- Floor of the storage cabinet under a laboratory fume hood. It carries bottles and closes the front below the doors.
- Datum: cabinet centre plane (x), front faces of the front posts (y, rearward), ground (z).
- Top face at z 90; the front is to be closed down to z 10.
- Side panels: inner faces at x ±598.8. Back panel: inner face at y 554.6.
- Corner posts reach inward to x ±580, at y 0 to 59 and y 479 to 557.
- The side panels' upright edges fold inward against the posts, also to x ±580, at y 59 to 60.2 and y 477.8 to 479.
- Two stiffeners, 60 wide, run front to back underneath, centred at x ±200.
- The doors' backs hang at y -3 and end at z 74. As a door opens, its hinged edge swings back to y -0.96, near x ±591.5.
- Load: 300 N of bottles, spread out.
- Spills; wiped with detergent, thinned bleach or 70% ethanol.
- 600 a year, with no money for press dies.

The floor must bear 300 N, fit round four posts and close the gap above the ground. One sheet of 1.2 mm DC01, laser cut and folded, does all three without a die.

- **Plinth:** the front edge folds down 80 mm, from the floor to 10 mm above the ground. It is also the front beam. If it bore the whole spread load alone over 1160 mm: 300 x 1160/8 / (1.2 x 80²/6) = 34 MPa.
- **Plinth position:** it lies against the posts' front faces, where it can be welded. That puts it 1.2 mm forward and leaves 1.8 mm to the doors.
- **Other edges:** 20 mm flanges turn down against the side and back panels and give the welds a face.
- **Corners:** notches clear the posts by 0.5 mm sideways and 2 mm lengthwise, so the posts run past the floor in one piece. The side panels' folded edges take 1.2 mm of those 2 and leave 0.8 mm. The plinth's top corners are cut down to z 72, 2 mm below the doors, whose hinged edges would otherwise strike it by 0.2 mm as they swing.
- **Finish:** powder coated after welding, against spills and wiping.

The model, in build123d:

```python
"""Cabinet floor, drawn upside down: its top face is on z = 0, the edges fold up and the plinth is at +y.
The origin is the brief's x 0, y 276.7, z 90. CAB_FLOOR and the notches count y from 63 mm in front of the posts."""

from build123d import *

W = 1200
D = 620
T = 1.2  # all steel panels; every bend has an inside radius of one thickness
SIDES = (-1, 1)
UP = (0, 0, 1)
DOWN = (0, 0, -1)
RIGHT = (1, 0, 0)
CUT = Mode.SUBTRACT
FOOT = 10
FLOOR = 90
CAB_Y, SEAM_F, SEAM_R, STILE = 63, 122, 542, 20


def facing(point, way):
    """A place whose z points this way; y is upright or, where z is vertical, x points right."""
    return Plane(point, x_dir=RIGHT if way[2] else Vector(UP).cross(Vector(way)), z_dir=way).location


CAB_FLOOR = facing((0, (CAB_Y + D) / 2 - T * 1.5, FLOOR), DOWN)


def pan(length, width, t=T, **edges):
    """A sheet on z = 0, to outside sizes, whose named edges are folded up.
    Each edge is (height, lip turned in or, if negative, out, length left off at both ends)."""
    turns = {"east": 0, "north": 90, "west": 180, "south": 270}
    flat = {a: (width if a % 180 else length) / 2 - (2 * t if e in edges else 0) for e, a in turns.items()}
    with BuildPart() as sheet:
        with Locations((-flat[180], -flat[270])):
            Box(flat[0] + flat[180], flat[90] + flat[270], t, align=Align.MIN)
        for edge, sizes in edges.items():
            height, lip, trim = (*sizes, 0, 0)[:3]
            a = turns[edge]
            x, start, end = flat[a] + 1.5 * t, flat[(a + 90) % 360] - trim, flat[(a + 270) % 360] - trim
            tip = [(x, height - t / 2), (x - lip + (t if lip > 0 else -t) / 2, height - t / 2)] if lip else [(x, height)]
            with BuildSketch(Plane(Rot(0, 0, a) * Plane.XZ.offset(-start).location)):
                with BuildLine():
                    FilletPolyline((x - 3 * t, t / 2), (x, t / 2), *tip, radius=1.5 * t)
                trace(line_width=t)
            extrude(amount=start + end)
    return sheet.part


def pierce(place, spots, length, width, depth=5):
    """Rectangular cut-outs, centred on spots, in the piece that stands at place."""
    with Locations(*[place.inverse() * p for p in spots]):
        Box(length, width, 2 * depth, mode=CUT)


depth = D - CAB_Y - T
with BuildPart() as floor:
    add(pan(W - 2 * T, depth, north=(FLOOR - FOOT,), south=(20,), east=(20,), west=(20,)))  # north is the plinth
    for y0, y1, z1 in ((CAB_Y - 5, SEAM_F + 2, 18), (CAB_Y + 1, SEAM_F + 2, 30), (SEAM_R - 2, D, 30)):  # notches for the corner posts, the side panels' edges and the doors' swing
        pierce(CAB_FLOOR, [Pos(s * W / 2, (y0 + y1) / 2, FLOOR) for s in SIDES], 2 * STILE + 1, y1 - y0, z1)

result = floor.part
```
